- This part joins the right leg of a 0.7 kg walking robot to its foot, with a powered pitch axis above a powered roll axis.
- Datum: floor under the roll axis. Roll runs fore and aft, 10.5 mm up; pitch runs across, 39 mm up.
- The leg is 29.6 mm wide and reaches 11 mm below the pitch axis. It drives an 8 mm hexagonal hub on the inner side and turns on a 6.4 mm idler on the outer side.
- The foot drives an equal hub in front, whose hexagon ends 12 mm ahead of the pitch axis, and has a 6.4 mm idler behind. Its well is 29.6 mm long, with a floor 2.2 mm up. Roll is ±25°.
- A lead with a plug 4.5 mm wide passes from the outer idler to the rear one, hidden by a 25.8 mm round cap centred 32.8 mm up.
- Either joint may be forced to 0.45 N m. One-foot standing adds 0.13 N m sideways.
- 30,000 a year.

Two crossed axes in 50 mm of height lead to a U-shaped fork on a hollow box, moulded in one piece of PC-ABS. The cheeks leave 0.4 mm beside the leg at the pitch axis. One-foot standing loads the worse cheek with 3.4 N of weight plus 0.13 / 0.0326 = 4 N, and 1.2 mm rounds strengthen the cheeks' roots.

The underside is a shallow V whose flanks slope about 25°. At full roll a flank lies nearly level, about 0.7 mm above the foot's floor. The box is open below, with front and rear walls of about 2 mm and a 1.6 mm roof.

Hexagonal holes take the hubs, and two ribs behind the front one stop the roll hub as it is pressed in. The outer cheek is recessed for the cap, and a slot of 4.6 x 3.2 mm under it leads the cable into the box. Holes on four sides need four slides in the mould.

CAD program (CadQuery, mm):

```python
"""Right ankle fork."""

import math
import cadquery as cq

ROLL_Z = 10.5
ANKLE_Z = 39
RIB = 1.1
DRAFT = 0.6
GAP = 0.4
BOND = 0.04
VESTIGE = 0.1  # room for what is left of a gate
PLUG_WAY = 4.6


def cos(angle):
    return math.cos(math.radians(angle))


def tan(angle):
    return math.tan(math.radians(angle))


def corner(x, y, z):
    """Selects the edge whose middle is nearest to a point."""
    return cq.selectors.NearestToPointSelector((x, y, z))


LINK_FACE = 2.7  # from a servo's top to the outside of its link
HUB_FLATS = 8.0
HUB_CHEEK = LINK_FACE + GAP
HUB_END = 5.4
BUSH_D = 6.4
LEG_HALF = 14.8
FORK_BLEND = 1.2
ANKLE_SERVO = cq.Plane((LINK_FACE - LEG_HALF, 0, ANKLE_Z), (0, 0, 1), (-1, 0, 0))
FORK_IN, FORK_OUT, FORK_HALF, FORK_FLOOR, FORK_WALL = -LEG_HALF - GAP - 2.3, 19.3, 14.4, 26, 2.0
FORK_SIDE = [(-FORK_HALF + 0.15, 2), (FORK_HALF - 0.15, 2), (FORK_HALF, ROLL_Z), (FORK_HALF - 0.4, 41.6), (0, 49.9), (0.4 - FORK_HALF, 41.6), (-FORK_HALF, ROLL_Z)]
FORK_KEEL = [(0, ROLL_Z - 8.4), (FORK_OUT + 1, ROLL_Z + 1), (FORK_OUT + 1, 60), (FORK_IN - 1, 60), (FORK_IN - 0.4, 24), (FORK_IN + 3.2, ROLL_Z - 1.2)]
ANKLE_CAP_R = 12.9
ANKLE_CAP_Z = 32.8
ANKLE_CAP_SEAT = 17.3
FOOT_SERVO = cq.Plane((0, -FORK_HALF - GAP - LINK_FACE + 0.1, ROLL_Z), (1, 0, 0), (0, 1, 0))


def fork_hollow():
    x0, x1 = FORK_IN + 4.2, ANKLE_CAP_SEAT - 1
    section = cq.Sketch().rect(x1 - x0, 2 * (FORK_HALF - FORK_WALL + 0.1)).vertices().fillet(1)
    return cq.Workplane("XY", origin=((x0 + x1) / 2, 0, 0)).placeSketch(section).extrude(FORK_FLOOR - 1.6, taper=DRAFT)


def fork_gap():
    """The room for the leg between the two cheeks. It widens toward its top."""
    half, height = LEG_HALF + GAP - 0.14, 55 - FORK_FLOOR
    top = half + height * tan(DRAFT)
    return (
        cq.Workplane("XZ", origin=(0, 20, 0))
        .polyline([(-half, FORK_FLOOR), (half, FORK_FLOOR), (top, 55), (-top, 55)])
        .close()
        .extrude(40)
    )


def fork_blend():
    """The round in the inside corner between the floor and a cheek."""
    x, z, r = LEG_HALF + GAP - 0.12, FORK_FLOOR, FORK_BLEND
    return (
        cq.Workplane("XZ", origin=(0, FORK_HALF - 0.25, 0))
        .moveTo(x - r, z - 0.5)
        .lineTo(x + 0.5, z - 0.5)
        .lineTo(x + 0.5, z + r)
        .lineTo(x, z + r)
        .threePointArc((x - r + r * cos(45), z + r - r * cos(45)), (x - r, z))
        .close()
        .extrude(2 * (FORK_HALF - 0.25))
    )


def fork_rib():
    """A straight rib, thick at its tip."""
    y0, y1 = 1 - FORK_HALF, FORK_WALL + 1.6 - FORK_HALF
    tip, root = ROLL_Z - 3, FORK_FLOOR - 1
    grow = 2 * (root - tip) * tan(DRAFT)
    return (
        cq.Workplane("XY", origin=(3.3, (y0 + y1) / 2, tip))
        .rect(RIB, y1 - y0)
        .workplane(offset=root - tip)
        .rect(RIB + grow, y1 - y0 + grow)
        .loft(ruled=True)
    )


def fork_holes():
    """Holes by the way that their slides leave: +x, -x, +y, -y."""
    hexagon = HUB_FLATS / cos(30)
    return [
        cq.Workplane("YZ", origin=(ANKLE_CAP_SEAT, 0, ANKLE_CAP_Z)).circle(ANKLE_CAP_R + VESTIGE).extrude(40 - ANKLE_CAP_SEAT),
        cq.Workplane("YZ", origin=(LEG_HALF, 0, ANKLE_Z)).circle(BUSH_D / 2).extrude(40 - LEG_HALF),
        cq.Workplane("YZ", origin=(14, 0, (21 + 24.2) / 2)).rect(PLUG_WAY, 24.2 - 21).extrude(40 - 14),
        cq.Workplane(ANKLE_SERVO).workplane(offset=HUB_CHEEK - 0.5).polygon(6, hexagon).extrude(30),
        cq.Workplane("XZ", origin=(0, FORK_HALF - 3, ROLL_Z)).circle(BUSH_D / 2).extrude(-30),
        cq.Workplane(FOOT_SERVO).workplane(offset=HUB_END + BOND).polygon(6, hexagon).extrude(-30),
    ]


def make_left_ankle_fork():
    keel = (
        cq.Workplane("XZ", origin=(0, 20, 0))
        .polyline(FORK_KEEL)
        .close()
        .extrude(40)
        .edges(corner(FORK_IN - 0.4, 0, 24)).fillet(20)
        .edges(corner(FORK_IN + 3.2, 0, ROLL_Z - 1.2)).fillet(3)
        .edges(corner(0, 0, ROLL_Z - 8.4)).fillet(7)
    )
    middle = (FORK_IN + FORK_OUT) / 2
    fork = (
        cq.Workplane("YZ", origin=(FORK_IN, 0, 0))
        .polyline(FORK_SIDE)
        .close()
        .extrude(FORK_OUT - FORK_IN)
        .edges(corner(middle, FORK_HALF - 0.4, 41.6)).fillet(14)
        .edges(corner(middle, 0.4 - FORK_HALF, 41.6)).fillet(14)
        .edges(corner(middle, 0, 49.9)).fillet(12)
        .faces("<X or >X").edges().fillet(1.1)
        .intersect(keel)
        .cut(fork_gap())
        .cut(fork_hollow())
    )
    blend, rib = fork_blend(), fork_rib()
    fork = fork.union(blend).union(blend.mirror("YZ"))
    fork = fork.union(rib).union(rib.mirror("YZ"))  # the roll hub is pressed against them
    for hole in fork_holes():
        fork = fork.cut(hole)
    return fork


piece = make_left_ankle_fork()

result = piece.mirror("YZ")
```
